- Closes the top of a front wheel's fork on a 900 kg glass lifter.
- The fork has two upright legs of 12 mm plate, 100 mm wide, with 86 mm between them. Their tops are level, 238 mm above the axle.
- The inner leg is fixed to the chassis. The outer leg has no other hold than this piece and the axle.
- The wheel is 400 mm across, so its tread passes 38 mm below the leg tops.
- Load: 5.2 kN upward on the axle, half of it through each leg, with knocks from door sills.
- Outdoors and on site; painted with the fork.
- 40 a year.

The outer leg's half of the load, 2.6 kN, has to come back to the inner leg through the crown. The lever from the middle of the outer leg to the inner leg's face is 92 mm, which gives 0.24 kN m.

A flat plate 100 mm wide and 12 mm thick has a modulus of 2,400 mm³, so it sees about 100 MPa. In 8 mm plate it would be 224 MPa, too close to the yield of S355 for a wheel that hits sills. The legs are 12 mm as well, so all come from one sheet.

The plate lies on top of the legs and is 110 mm long, flush with their outer faces. It takes the outer leg's push in contact; at the inner leg the welds hold it down.

It is laser-cut, with 2 mm corners and no holes.

CAD program (build123d, mm):

```python
"""Fork crown."""

from build123d import *

FORK_W = 100
FORK_T = 12
FORK_GAP = 86


def contour(*corners):
    """A polygon; a third number rounds that corner."""
    with BuildSketch() as sketch:
        Polygon(*[c[:2] for c in corners], align=None)
        for x, y, radius in (c for c in corners if len(c) > 2):
            fillet(sketch.vertices().sort_by_distance((x, y, 0))[0], radius)
    return sketch.sketch


def rectangle(length, width, radius=0, x=0, y=0):
    return contour(*[(x + i * length / 2, y + j * width / 2, radius)[:3 if radius else 2] for i, j in ((-1, -1), (1, -1), (1, 1), (-1, 1))])


with BuildPart() as crown:
    extrude(rectangle(FORK_W, FORK_GAP + 2 * FORK_T, 2), FORK_T)

result = crown.part
```
